This cover closes the motor end of a rotary table and carries its supply connections. Positions are from its centre, seen from outside: across, then up.

- It seats on a flat frame, 464 x 237, with a 430 x 201 opening and fourteen M5 threads on 446 x 217, six across and three up. A foam gasket lies between.
- A connector plate, 100 square, bolts on outside at (150, 15) with four M5 screws on an 82 square. The parts behind it need a 75 mm circle.
- An air coupling with an M14 thread goes through at (60, -70).

The motor runs at 400 V, so the cover must have its own earth point. It comes off for service, and coolant hits it. 60 a year.

A flat lid with several openings, at 60 a year, is laser work: 3 mm DC01 sheet, painted. It is 462 x 233 mm with 10 mm corners, just inside the frame's flat.

Fourteen 5.8 mm holes take the M5 screws, about 89 mm apart along the long sides, to hold the gasket down evenly. A 76 mm opening lets the connector's parts and wires through, and the 100 mm plate still covers it with 12 mm to spare at the sides. The air coupling gets a 14.5 mm hole.

The connector plate's screws need threads, but 3 mm of sheet holds under four turns of M5. The four holes are therefore 6.4 mm, for clinched nuts. A 5 mm hole at (60, 70) takes a clinched earth stud, so earthing does not depend on painted faces touching.

The model, in build123d:

```python
"""End cover."""

from build123d import *

def border(width, height, across, up):
    """Evenly spaced places round a rectangle."""
    return [(width * (i / (across - 1) - 0.5), height * (j / (up - 1) - 0.5))
            for i in range(across) for j in range(up) if i in (0, across - 1) or j in (0, up - 1)]


CLEAR = {3: 3.4, 5: 5.8, 6: 6.6, 8: 9, 10: 11, 16: 17.5}
CLINCH_HOLE = 6.4
EDGE = 10
END_SIZE, END_T, END_SCREWS = (462, 233), 3, border(446, 217, 6, 3)
PANEL_AT = (150, 15)
PANEL_OPENING = 76
PANEL_SCREWS = border(82, 82, 2, 2)
COUPLING_AT, COUPLING_HOLE, STUD_AT = (60, -70), 14.5, (60, 70)
DOWN = (Align.CENTER, Align.CENTER, Align.MAX)
CUT = Mode.SUBTRACT


def above(z, places=((0, 0),)):
    return [Pos(x, y, z) for x, y in places]


def shifted(places, by):
    return [(u + by[0], v + by[1]) for u, v in places]


def drill(places, d, depth):
    with Locations(*places):
        Cylinder(d / 2, depth, align=DOWN, mode=CUT)


def make_sheet(size, corner, thickness, holes, window=None):
    with BuildPart() as sheet:
        with BuildSketch():
            RectangleRounded(*size, corner)
            if window:
                RectangleRounded(*window, EDGE, mode=CUT)
            for d, places in holes:
                with Locations(*places):
                    Circle(d / 2, mode=CUT)
        extrude(amount=thickness)
    return sheet.part


END_COVER = END_SIZE, EDGE, END_T, [(CLEAR[5], END_SCREWS), (PANEL_OPENING, [PANEL_AT]), (COUPLING_HOLE, [COUPLING_AT])]
CLINCH_HOLES = [(above(END_T, shifted(PANEL_SCREWS, PANEL_AT)), CLINCH_HOLE), (above(END_T, [STUD_AT]), 5)]

with BuildPart() as cover:
    add(make_sheet(*END_COVER))
    for places, d in CLINCH_HOLES:
        drill(places, d, END_T)

result = cover.part
```
